A small FPV camera, 20 mm wide and 8 g, hangs between two upright plates that are 2 mm thick and 22.6 mm apart. This insert fills the window in the right-hand plate. It must keep rotor vibration out of the picture, let the pilot tilt the camera by hand from 0 to 35 degrees up, stop it at both ends and hold it anywhere between.

Datum is the camera's lower M2 screw, its pivot, with x toward the tail and z up. The second M2 screw is 6 mm above it when the camera is level and moves tailward as the lens rises. Deeper cameras have theirs about 7 mm behind the pivot. The window wraps two circles: radius 6.8 mm at (1.5, 1.8) and 5.8 mm at (6.2, 0.3). Temperatures run from -10 to +40 °C; 1,000 a year.

Silicone stays soft in frost, grips well and damps vibration, and a simple press mould forms it.

The gap between camera and plate is 1.3 mm. I put a flange there that is 1.55 mm thick, so closing the plates squeezes it by 0.25 mm, and that friction holds the tilt without a lock. The flange reaches 1.2 mm past the window all round, so the insert cannot push out through the plate. The body inside the window is 2 mm thick, flush with the plate, and 0.25 mm oversize across, so it stays put during assembly.

The pivot has a 2 mm hole. The second screw runs in a slot 2.05 mm wide, curved at 6 mm radius over 35 degrees, and its ends are the stops. A straight slot 7 mm behind the pivot takes the deeper cameras, but alone it would hold them level: at 35 degrees their second screw has to sit 4 mm lower. So a curve of 7 mm radius leads down from it and ends at 35 degrees. There a 4 mm screw head would overlap the plate by 0.5 mm, so these cameras get headless M2 x 6 set screws as their second screws, turned 3 mm in with thread locker. These only stop the tilt; the flange's friction holds it. Below the curve's end the body's wall is just under 0.6 mm thick, with the plate behind it. The left insert needs the same curve, mirrored: 7 mm radius, 2.05 mm wide, down to 35 degrees. I have asked its designer for it.

The straight slot takes second screws from 5.8 to 8.2 mm behind the pivot, but the curve suits only those at 7 mm. To tilt any other deeper camera, leave its second screws out; the flange's friction then holds it, but nothing stops it at the two ends. Any deeper camera's lower rear edge must also clear the frame's lower plate, 12.5 mm below the pivot.
 The stops are soft, so a hard push can overrun them slightly.

CAD program (build123d, mm):

```python
"""Right isolator. The origin lies on the pivot's axis, in the plate's inner face. x points toward the tail, y up (the brief's z) and z toward the camera."""

import math
from build123d import *

SOFT_PRESS = 0.25
CAGE_W, CAGE_T = 22.6, 2
PIVOT, CAMERA_SCREW_PITCH = (-142, 12.5), 6
TILT_RANGE = (0, 35)
ISOLATOR = [(-140.5, 14.3, 6.8), (-135.8, 12.8, 5.8)]
ISOLATOR_LIP, SPARE_SLOT_AT = 1.2, (-135, 12.5)
FLANGE_SQUEEZE = 0.25
CAMERA_W = 20


def belt(nodes, grow=0.0):
    """The face inside a belt that runs anticlockwise round circles (x, y, r). r < 0 is a hollow and r = 0 a sharp corner.
    A bare number is a hollow of that radius (a bulge, if negative) that touches both its neighbours. grow widens the whole outline."""
    circles = []
    for k, node in enumerate(nodes):
        if not isinstance(node, tuple):
            (ax, ay, ar), (bx, by, br) = nodes[k - 1], nodes[(k + 1) % len(nodes)]
            a, b, span = abs(node + ar), abs(node + br), math.hypot(bx - ax, by - ay)
            way = math.atan2(by - ay, bx - ax) - math.copysign(math.acos((a * a + span * span - b * b) / (2 * a * span)), node)
            node = (ax + a * math.cos(way), ay + a * math.sin(way), -node)
        circles.append((Vector(node[0], node[1]), node[2] + grow if node[2] else 0))
    ways = [math.atan2((d - c).Y, (d - c).X) - math.asin(max(-1, min(1, (s - r) / (d - c).length * (1 + 1e-12)))) for (c, r), (d, s) in zip(circles, circles[1:] + circles[:1])]
    on = lambda c, r, way: c + Vector(math.sin(way), -math.cos(way)) * r
    edges, here = [], on(*circles[0], ways[-1])
    for k, (c, r) in enumerate(circles):
        if r:
            sweep = math.copysign((math.copysign(1, r) * (ways[k] - ways[k - 1])) % math.tau, r)
            edges.append(Edge.make_three_point_arc(here, on(c, r, ways[k - 1] + sweep / 2), here := on(c, r, ways[k])))
        there = on(*circles[(k + 1) % len(circles)], ways[k])
        if (there - here).length > 1e-3:
            edges.append(Edge.make_line(here, here := there))
        elif k == len(circles) - 1:
            edges[-1] = Edge.make_three_point_arc(edges[-1] @ 0, edges[-1] @ 0.5, there)
    return Face(Wire(edges))


def turned(nodes, angle, about=(0, 0)):
    """The nodes seen from a frame at about, whose x axis is turned by angle."""
    c, s = math.cos(math.radians(angle)), math.sin(math.radians(angle))
    return [((n[0] - about[0]) * c + (n[1] - about[1]) * s, (n[1] - about[1]) * c - (n[0] - about[0]) * s, *n[2:]) if isinstance(n, tuple) else n for n in nodes]


ISOLATOR_FLANGE = (CAGE_W - CAMERA_W) / 2 + FLANGE_SQUEEZE


def make_left_isolator():
    with BuildPart() as pad:
        extrude(belt(turned(ISOLATOR, 0, PIVOT), SOFT_PRESS / 2), amount=CAGE_T)
        extrude(belt(turned(ISOLATOR, 0, PIVOT), ISOLATOR_LIP), amount=-ISOLATOR_FLANGE)
        with BuildSketch():
            Circle(1)
            with BuildLine():
                track = CenterArc((0, 0), CAMERA_SCREW_PITCH, 90 - TILT_RANGE[1], TILT_RANGE[1] - TILT_RANGE[0])
            SlotArc(track, 2.05)  # its ends stop the tilt
            with Locations(*turned([SPARE_SLOT_AT], 0, PIVOT)):
                SlotOverall(4.5, 2.05)  # for longer cameras
            with BuildLine():
                spare_track = CenterArc((0, 0), SPARE_SLOT_AT[0] - PIVOT[0], -TILT_RANGE[1], TILT_RANGE[1] - 5)  # begins inside the straight slot
            SlotArc(spare_track, 2.05)  # lets a longer camera's second screw, a headless one, sink as the lens rises
        extrude(amount=2 * CAGE_T, both=True, mode=Mode.SUBTRACT)
    return pad.part


with BuildPart() as pad:
    add(make_left_isolator())
    mirror(about=Plane.XY, mode=Mode.REPLACE)

result = pad.part
```
